Cover for the greased gearbox of a toy robot's drive; it also holds the motor. Origin: spindle axis, at the case's rim; z up.

- Rim: 13 mm outside (0, 0), (11.7, -6.7), (23, 0), (13.3, 6.7). Screws, 1.7 mm: (-6.5, 13), (30.3, -12.4).
- Spindle: 3 mm, ends at z = 0.9.
- Gear pins: 2 mm, at (11.7, -6.7) and (13.3, 6.7), ending at z = 2.0 at most. Gear hubs end at -3.3 and -0.6; the second gear's wheel, 22.7 mm across, turns between -3 and -1.
- Motor: shaft down at (25, 0), front at z = 1.2; can 20.1 mm, 15.1 over flats facing x, 25 long; boss 6.1; end cap 14.1 over flats. Stall 3.6 mN m.
- Connector: 5.5 by 7 by 11 mm at (7, 16.5), plugged from above.
- Robot's top disc: z = 32. Up to 22 N from the case must reach it above the spindle.

20,000 a year.

Bearing, motor seat, connector and load path meet here, so one ABS moulding does it all on a 1.2 mm plate.

Below, a boss reaches down 2.5 mm and guides the spindle in a 3.1 mm bore. Blind 2.04 mm holes locate the cover on the gear pins and end at z = 2.2, so the longest pin can't lift it. The boss over the first pin is only 3.6 mm across, because the second gear's wheel passes it with 0.35 mm to spare.

Above, a 7 mm socket grips the can over its lowest 3 mm. Two hooks snap over the end cap. They spread by 1.1 mm on 18 mm of free length, a strain of about 0.8 %. Windows under them let the mould form the catches without slides.

A hollow strut, 12 mm across at its foot, rises to the disc. At its thin top, 22 N on 31 mm² is 0.7 MPa; the plate round its foot bends under this load and has to be tested. A pocket grips the connector, with a slot for its leads.

The part in CadQuery (millimetres):

```python
"""Gear cover."""

import math
import cadquery as cq

PLY = 3
FLOOR_GAP = 15
INSIDE_H = 50
DECK_Z = FLOOR_GAP + PLY
CEILING_Z = DECK_Z + INSIDE_H
TINY_HOLE = 1.9
JACK_W = 5.5
JACK_L = 7
DC_MOTOR_D = 20.1  # can diameter
DC_MOTOR_FLATS = [15.1]  # thickness over the can's flats; none if it is round
DC_MOTOR_BODY = 25  # length of the can and its end cap
DC_MOTOR_BOSS = 6.1  # boss round the shaft, diameter
MOTOR_GRIP, MOTOR_SEAT_H = 0.08, 3
SHAFT_D = 2
RUN_PLAY = 0.1
LEAD_IN = 0.3
DRAFT = 1
SMALL_ROOT_R = 0.25
SLOPE = math.tan(math.radians(DRAFT))
WHEEL_D = 17
WHEEL_Z = WHEEL_D / 2
NECK_H = 13.7
MODULE = 0.5
PINION_TEETH = 10
WHEEL_TEETH = 44
CENTRES = MODULE * (PINION_TEETH + WHEEL_TEETH) / 2
GEAR_W = 2
GEAR_RING_H = 0.4
STEP_PINION_W = 3.2
GEAR_GAP = 0.7
THRUST_PLAY = 0.1
CASE_WALL, CASE_R = 1.2, 13.2
CASE_Z = WHEEL_Z + NECK_H + THRUST_PLAY
CASE_H = 13.7
COVER_Z = CASE_Z + CASE_H
DRIVE_MOTOR_X = 25
SLOW_X = DRIVE_MOTOR_X / 4 + 3 * CENTRES**2 / (4 * DRIVE_MOTOR_X)  # three equal centre distances in a zigzag
SLOW_AT = (SLOW_X, -math.sqrt(CENTRES**2 - SLOW_X**2))
FAST_AT = (DRIVE_MOTOR_X - SLOW_AT[0], -SLOW_AT[1])
CASE_END_X = 23
SPINDLE_D = 3
SPINDLE_COLLAR_T = 1
SPINDLE_BORE = SPINDLE_D + RUN_PLAY
BEARING_D, CASE_BEARING_H, COVER_BEARING_H = 5.8, 3, 2.5
SPINDLE_WHEEL_Z = CASE_Z + CASE_BEARING_H + THRUST_PLAY + SPINDLE_COLLAR_T
WEB_T = 1.1
ARM_H = 1.9
CLUTCH_PLAY = 0.2  # free height in the clutch that sits on the spindle, under the gears
CLUTCH_H = WEB_T + CLUTCH_PLAY + ARM_H
SLOW_Z = SPINDLE_WHEEL_Z + CLUTCH_H + GEAR_GAP - STEP_PINION_W
FAST_Z = SLOW_Z + GEAR_W + GEAR_GAP
GEAR_H = STEP_PINION_W + GEAR_W + GEAR_RING_H
PIN_L, PIN_BOSS_D, PIN_STOP_D = 14, 4.6, 3.6
PIN_BORE = SHAFT_D + 0.04
PIN_Z = CASE_Z + CASE_WALL
PIN_END_ROOM = 0.7  # the cover seats on the case's wall over the longest ISO 2338 pin
PIN_HOLE_TOP = PIN_Z + PIN_L + PIN_END_ROOM - COVER_Z
COVER_SCREWS = [(-6.5, 13), (30.3, -12.4)]
COVER_BOSS_D = 4.4
SOCKET_H = 7
STRUT_D, STRUT_TOP = 12, CEILING_Z - COVER_Z  # takes the case's load straight up to the top disc
STRUT_BORE = 8.9
JACK_AT, JACK_SEAT_Z, JACK_LEDGE, JACK_SLOT = (7, 16.5), CASE_WALL + 5, 0.6, 3.8  # the connector stands in a pocket of the cover, with its leads out below
HOOK_W, HOOK_H, HOOK_T, HOOK_ROOT_T = 5, 2.8, 1.2, 1.6  # two hooks snap over the drive motor's end cap
HOOK_X, HOOK_TIP_X, HOOK_LEAN = DC_MOTOR_FLATS[0] / 2 + 0.1, DC_MOTOR_FLATS[0] / 2 - 1.1, 0.25
HOOK_Z = CASE_WALL + DC_MOTOR_BODY + 0.4
HOOK_WINDOW_X = 4.4


def boss(d, root, tip):
    """A round boss along z, d across at its root, with draft toward its tip."""
    height = abs(tip - root)
    way = cq.Vector(0, 0, math.copysign(1, tip - root))
    return cq.Workplane(obj=cq.Solid.makeCone(d / 2, d / 2 - height * SLOPE, height, cq.Vector(0, 0, root), way))


def bore(d, mouth, end):
    """A shaft's hole along z, with a lead-in at its mouth."""
    way = math.copysign(LEAD_IN, end - mouth)
    return (
        cq.Workplane("XZ")
        .polyline([(0, mouth), (d / 2 + LEAD_IN / 2, mouth), (d / 2, mouth + way), (d / 2, end), (0, end)])
        .close()
        .revolve(360, (0, 0, 0), (0, 1, 0))
    )


def roots(shape, z, *diameters):
    """The edges at height z where bosses of these diameters stand on a wall."""
    level = [edge for edge in shape.edges("%CIRCLE").vals() if abs(edge.Center().z - z) < 0.01]
    return [edge for edge in level if any(abs(2 * edge.radius() - d) < 0.01 for d in diameters)]


def motor_outline(z, grow=0):
    """The can of a 130 motor, drawn at height z; its flats face along x."""
    r, x = DC_MOTOR_D / 2 + grow, DC_MOTOR_FLATS[0] / 2 + grow
    y = math.sqrt(r**2 - x**2)
    return (
        cq.Workplane("XY", origin=(0, 0, z))
        .moveTo(x, -y)
        .lineTo(x, y)
        .threePointArc((0, r), (-x, y))
        .lineTo(-x, -y)
        .threePointArc((0, -r), (x, -y))
        .close()
    )


def motor_seat(height):
    """The room for a can that stands on z = 0: a straight seat that grips, a drafted guide and a lead-in."""
    guide = cq.Solid.makeLoft([
        motor_outline(MOTOR_SEAT_H, 0.02).val(),
        motor_outline(height, (height - MOTOR_SEAT_H) * SLOPE + 0.02).val(),
    ], True)
    mouth = height * SLOPE + LEAD_IN / 2
    lead_in = cq.Solid.makeLoft([
        motor_outline(height - 0.8, mouth - 0.8 * math.tan(math.radians(20))).val(),
        motor_outline(height, mouth).val(),
    ], True)
    return (
        motor_outline(0, -MOTOR_GRIP / 2)
        .extrude(MOTOR_SEAT_H)
        .union(cq.Workplane(obj=guide))
        .union(cq.Workplane(obj=lead_in))
    )


def beside_motor(section, width):
    """A section in x and z on both flats of the drive motor, with draft on its sides."""
    side = cq.Workplane("XZ").polyline(section).close().extrude(width, both=True)
    drafted = cq.Workplane("XY").rect(2 * DC_MOTOR_D, width).extrude(HOOK_Z + HOOK_H, taper=DRAFT)
    return side.union(side.mirror("YZ")).intersect(drafted).translate((DRIVE_MOTOR_X, 0, 0))


def motor_hooks():
    root, top = HOOK_X + HOOK_LEAN, HOOK_Z + HOOK_H
    return beside_motor([(root, 0), (root + HOOK_ROOT_T, 0), (HOOK_X + HOOK_T, top), (root, top),
                         (HOOK_TIP_X + 0.05, HOOK_Z + 0.5), (HOOK_TIP_X, HOOK_Z), (HOOK_X, HOOK_Z)], HOOK_W)


def hook_windows():
    """Through these the mould reaches the hooks' undersides."""
    return beside_motor([(HOOK_WINDOW_X, 0), (HOOK_X + HOOK_LEAN, 0), (HOOK_X, HOOK_Z), (HOOK_WINDOW_X + HOOK_Z * SLOPE, HOOK_Z)], HOOK_W + 0.2)


def jack_pocket():
    """Grips the connector over a ledge; its leads leave by a slot toward the motor."""
    top = JACK_SEAT_Z + MOTOR_SEAT_H
    seat = (
        cq.Workplane("XY", origin=(0, 0, JACK_SEAT_Z))
        .rect(JACK_W - MOTOR_GRIP, JACK_L - MOTOR_GRIP)
        .extrude(MOTOR_SEAT_H)
    )
    well = (
        cq.Workplane("XY", origin=(0, 0, top))
        .rect(JACK_W - 2 * JACK_LEDGE, JACK_L - 2 * JACK_LEDGE)
        .extrude(CASE_WALL - top, taper=DRAFT)
    )
    slot = (
        cq.Workplane("XY", origin=(0, 0, top))
        .center(JACK_W / 2, 0)
        .rect(JACK_W, JACK_SLOT)
        .extrude(CASE_WALL - top, taper=DRAFT)
    )
    rim = cq.selectors.BoxSelector((-JACK_W / 2, -JACK_L / 2, top - 0.1), (JACK_W / 2, JACK_L / 2, top + 0.1))
    return (
        cq.Workplane("XY", origin=(0, 0, CASE_WALL))
        .rect(JACK_W, JACK_L)
        .offset2D(CASE_WALL)
        .extrude(top - CASE_WALL, taper=DRAFT)
        .cut(seat)
        .edges(rim)
        .chamfer(LEAD_IN)
        .cut(well)
        .cut(slot)
    )


cover = (
    cq.Workplane("XY")
    .polyline([(0, 0), SLOW_AT, (CASE_END_X, 0), FAST_AT])
    .close()
    .offset2D(CASE_R)
    .extrude(CASE_WALL)
    .union(cq.Workplane("XY").pushPoints(COVER_SCREWS).circle(COVER_BOSS_D / 2).extrude(CASE_WALL))
    .cut(cq.Workplane("XY").pushPoints(COVER_SCREWS).circle(TINY_HOLE / 2).extrude(CASE_WALL))
    .union(cq.Workplane("XY", origin=(*JACK_AT, 0)).rect(JACK_W, JACK_L).offset2D(CASE_WALL).extrude(CASE_WALL))
    .union(jack_pocket().translate((*JACK_AT, 0)))
)
socket = motor_outline(CASE_WALL, CASE_WALL + 0.1).extrude(SOCKET_H, taper=DRAFT)
cover = (
    cover.union(socket.translate((DRIVE_MOTOR_X, 0, 0)))
    .cut(motor_seat(SOCKET_H).translate((DRIVE_MOTOR_X, 0, CASE_WALL)))
    .union(boss(STRUT_D, CASE_WALL, STRUT_TOP))
    .union(boss(BEARING_D, 0, -COVER_BEARING_H))
    .union(motor_hooks())
    .cut(boss(STRUT_BORE, STRUT_TOP, CASE_WALL))
    .cut(bore(SPINDLE_BORE, -COVER_BEARING_H, CASE_WALL))
    .cut(hook_windows())
    .cut(cq.Workplane("XY", origin=(DRIVE_MOTOR_X, 0, 0)).circle(DC_MOTOR_BOSS / 2 + 0.05).extrude(CASE_WALL))
)
for at, gear_z in ((SLOW_AT, SLOW_Z), (FAST_AT, FAST_Z)):  # blind holes shut the pins in, and the pins locate the cover
    tip = gear_z + GEAR_H + 2 * THRUST_PLAY - COVER_Z
    cover = (
        cover.union(boss(PIN_STOP_D, 0, tip).translate((*at, 0)))
        .union(boss(PIN_BOSS_D, CASE_WALL, PIN_HOLE_TOP + CASE_WALL).translate((*at, 0)))
        .cut(bore(PIN_BORE, tip, PIN_HOLE_TOP).translate((*at, 0)))
    )
cover = cover.newObject(
    roots(cover, 0, PIN_STOP_D, BEARING_D) + roots(cover, CASE_WALL, PIN_BOSS_D, STRUT_D)
).fillet(SMALL_ROOT_R)

result = cover
```
